Inside a steel control cabinet, two vertical rows of wiring duct need something to stand against. One row holds mains wires and the other low-voltage wires, and the two must stay apart.

Heights count from the cabinet floor. A steel cross bar, 40 mm wide, passes overhead with its underside at 724 mm and one edge over the ducts' centre line. Each row is a 340 mm duct with a 180 mm duct above it; mains starts at 152 mm and low voltage at 112 mm. The ducts are 40 mm wide, and their bases are 2 mm thick with Ø4.5 holes every 20 mm, the first 10 mm from each end. Each duct is held at two points 160 mm apart.

The load is a few kilograms of wire, plus a fitter's tug. Wires are laid from both sides. We build 20 cabinets a year.

One flat bar serves both rows: mains on one face, low voltage on the other, with steel between them. A bar of 50 × 3 is 10 mm wider than the ducts. Sawn to 724 mm, it fits between floor and cross bar and is welded at both ends, at the top over the 25 mm of its width that meet the cross bar, so a tug on the wires can't swing it.

The ducts are held by M4 screws in eight threads tapped through the bar, so no nuts are needed behind a face that the other duct covers. 3 mm gives about four turns of thread, enough for this load.

An M4×6 screw passes the 2 mm base and the 3 mm bar, and its tip stands out by 1 mm. Both rows have their base holes at the same heights, and the two sets of threads are staggered by at least 40 mm. Each tip therefore ends in an empty hole of the duct opposite, or above that duct's end.

The model, in CadQuery:

```python
"""Duct post. A flat bar from the cabinet floor to the cross bar, with the mains duct on one face and the low-voltage (signal) duct on the other.
z = 0 is the ground, 108 below the cabinet floor from which the brief's heights count"""

import cadquery as cq

GROUND = 100  # clear height under the cabinet
DECK = 860
FLOOR_T = 8
DECK_T = 3
FLOOR_TOP, FRAME_TOP = GROUND + FLOOR_T, DECK - DECK_T
BAR_T = 25
PANEL_X = 170
PANEL_T = 3
DUCT_SCREWS = 160
LONG_DUCT = 340
SHORT_DUCT = 180
DUCT_POST_Y = 175
DUCT_POST_W = 50
SIDES = (1, -1)
DIN_FACE = PANEL_X + PANEL_T


def screws(start, lengths):
    """Heights of the screws in a straight row of wiring ducts: where its base starts, and the length of each duct."""
    middles = [start + sum(lengths[:k]) + length / 2 for k, length in enumerate(lengths)]
    return [middle + side * DUCT_SCREWS / 2 for middle in middles for side in SIDES]


MAINS_RISER = screws(260, (LONG_DUCT, SHORT_DUCT))
SIGNAL_RISER = screws(220, (LONG_DUCT, SHORT_DUCT))
BAR_UNDER = FRAME_TOP - BAR_T
DUCT_POST_HOLES = [(0, z) for z in MAINS_RISER + SIGNAL_RISER]

post = (
    cq.Workplane("XY", origin=(PANEL_X + PANEL_T / 2, DUCT_POST_Y, FLOOR_TOP))
    .box(PANEL_T, DUCT_POST_W, BAR_UNDER - FLOOR_TOP, centered=(True, True, False))
    .copyWorkplane(cq.Workplane("YZ", origin=(DIN_FACE, DUCT_POST_Y, 0)))
    .pushPoints(DUCT_POST_HOLES)
    .hole(4)
)

result = post
```
